- Job: gives thin-walled frame tubes an M20 thread (pitch 2.5) for levelling feet, strut ends and lifting eyes. One piece should serve all three.
- Foot: sits under an 80 x 80 x 6 tube, corner radius 12. The stud passes on into the tube through a 24 mm hole.
- Strut: closes the end of a 50 x 50 x 5 tube, with the thread on the tube's axis.
- Lifting eye: sits on the side of a tube, with the thread pointing up. The smallest is 50 mm high, with a flat of 38 mm. The eye's shank is 30 mm long.
- Worst load: 12 kN pull along the thread, the rating of one eye.
- Indoors.
- 1,400 a year (70 a machine).

Three jobs share this piece, so each of them sets one size. It is sawn from 60 x 30 flat bar in S235, which welds to the frames without special care, then drilled and tapped M20 right through in a jig.

- 60 x 60 mm: leaves a 5 mm ledge all round the 50 mm strut tube for a fillet weld. The 80 mm tube stands out 10 mm on each side of the block, but its flat is only 56 mm wide: the block laps each round corner by 2 mm. The gap there is 0.2 mm at most, and the weld closes it.
- 30 mm thick: the whole shank of the eye engages, and the block still fits the 38 mm flat with 4 mm above and below for the weld.
- Thread: 30 mm is 12 turns. Counting only half of the cylinder π x 20 x 30 as steel in shear, 12 kN gives 13 N/mm².

The thread goes right through, so a foot's stud can run on up into its tube. The block is square, so it can't be welded on a quarter turn wrong.

The part in CadQuery (millimetres):

```python
"""Tapped block."""

import cadquery as cq

FOOT_THREAD = 20
BLOCK_W, BLOCK_T = 60, 30  # tapped block for feet, struts and lifting eyes

length = BLOCK_W

block = (
    cq.Workplane("XY")
    .box(length, BLOCK_W, BLOCK_T, centered=(True, True, False))
    .faces(">Z")
    .workplane()
    .hole(FOOT_THREAD)
)

result = block
```
